Through this neck a spraying drone's HDPE tank is filled from a 70 mm spout, and a screw cap closes it many times a day. Heights count from the tank's outer face, which is 2.5 mm thick with a 90 mm hole, and in front and at the sides is flat only to a circle of 96.6 mm before it rounds off at a radius of 10 mm: the cap has a 103 mm thread of 3 mm pitch from 12 to 25 mm, its rim comes down to 10 mm, and its flat rubber gasket, 84 to 100 mm across, lies at 27.6 mm before it is squeezed. A strainer basket, 83 mm across with an 87.4 mm rim 1.5 mm thick, hangs inside, and a slit ring for the cap's tether, 101.6 mm in the bore and 6.5 mm high, has to stay on below the cap. The joint to the tank must be tight against crop chemicals for good; 1,000 a year.

A permanent, tight joint to an HDPE tank means the same plastic, welded. The neck is turned from thick HDPE tube and spin-welded by a flange 108 mm across, which overlaps the hole by 9 mm all round; an 89.9 mm spigot centres it. In front and at the sides the flange's rim hangs over the tank's rounded edge, up to 1.8 mm clear of it, so the weld there is only 3.3 mm wide at its narrowest, before the melt spreads; that is still more than the 2.5 mm wall. The lathe cuts the coarse thread too, so no mould has to unscrew.

The bore is 84 mm and passes the basket, whose rim rests in an 88 mm recess, 3.5 mm below the top, clear of the gasket. The thread runs from 13 to 22 mm, which is three turns.

A hand can't squeeze a wide rubber face evenly. The lip therefore ends in a bead only 1 mm wide, 93 mm across, at 28 mm, and it sinks 0.4 mm into the gasket. Under the thread a groove 101.6 mm across and 6.6 mm high holds the tether's ring, behind a square ledge that stops it from riding up.

CAD program (OpenSCAD, mm):

```openscad
// Filler neck. A threaded fitting, spin-welded to the tank.

$fn = 192;

TANK_WALL = 2.5;
NECK_D = 103;
NECK_H = 28;
FILLER_BORE = 84;
FILLER_HOLE = 90;
NECK_FLANGE = [108, 2.5];
NECK_SPIGOT = FILLER_HOLE - 0.1;
NECK_RELIEF = [10, 13];
NECK_THREAD = 24;
NECK_LIP = 98.5;
NECK_LAND = 101.6;  // the tether's collar lies in this groove, behind a square ledge
NECK_LAND_TO = 9.1;
BEAD_R = 46.5;  // a narrow bead on the lip, which a hand can sink into the gasket
BEAD_W = 1;
BEAD_H = 1.5;
BASKET_SEAT = [88, 3.5];

// Profiles of [radius, height]: the outside from the top down, the inside from the bottom up
NECK_OUTSIDE = [
    [BEAD_R + BEAD_W / 2, NECK_H],
    [NECK_LIP / 2, NECK_H - BEAD_H],
    [NECK_LIP / 2, NECK_THREAD],
    [NECK_D / 2, NECK_THREAD - 2],
    [NECK_D / 2, NECK_RELIEF[1]]
];
NECK_INSIDE = [
    [FILLER_BORE / 2, NECK_H - BASKET_SEAT[1]],
    [BASKET_SEAT[0] / 2, NECK_H - BASKET_SEAT[1]],
    [BASKET_SEAT[0] / 2, NECK_H - BEAD_H],
    [BEAD_R - BEAD_W / 2, NECK_H]
];

flange = NECK_FLANGE[0];
thick = NECK_FLANGE[1];

module neck() {
    rotate_extrude()
        polygon(concat(
            NECK_OUTSIDE,
            [
                [NECK_LIP / 2, NECK_RELIEF[1]],
                [NECK_LIP / 2, NECK_RELIEF[0]],
                [NECK_D / 2, NECK_RELIEF[0]],
                [NECK_D / 2, NECK_LAND_TO],
                [NECK_LAND / 2, NECK_LAND_TO],
                [NECK_LAND / 2, thick],
                [flange / 2, thick],
                [flange / 2, 0],
                [NECK_SPIGOT / 2, 0],
                [NECK_SPIGOT / 2, -TANK_WALL],
                [FILLER_BORE / 2, -TANK_WALL]
            ],
            NECK_INSIDE
        ));
}

neck();
```
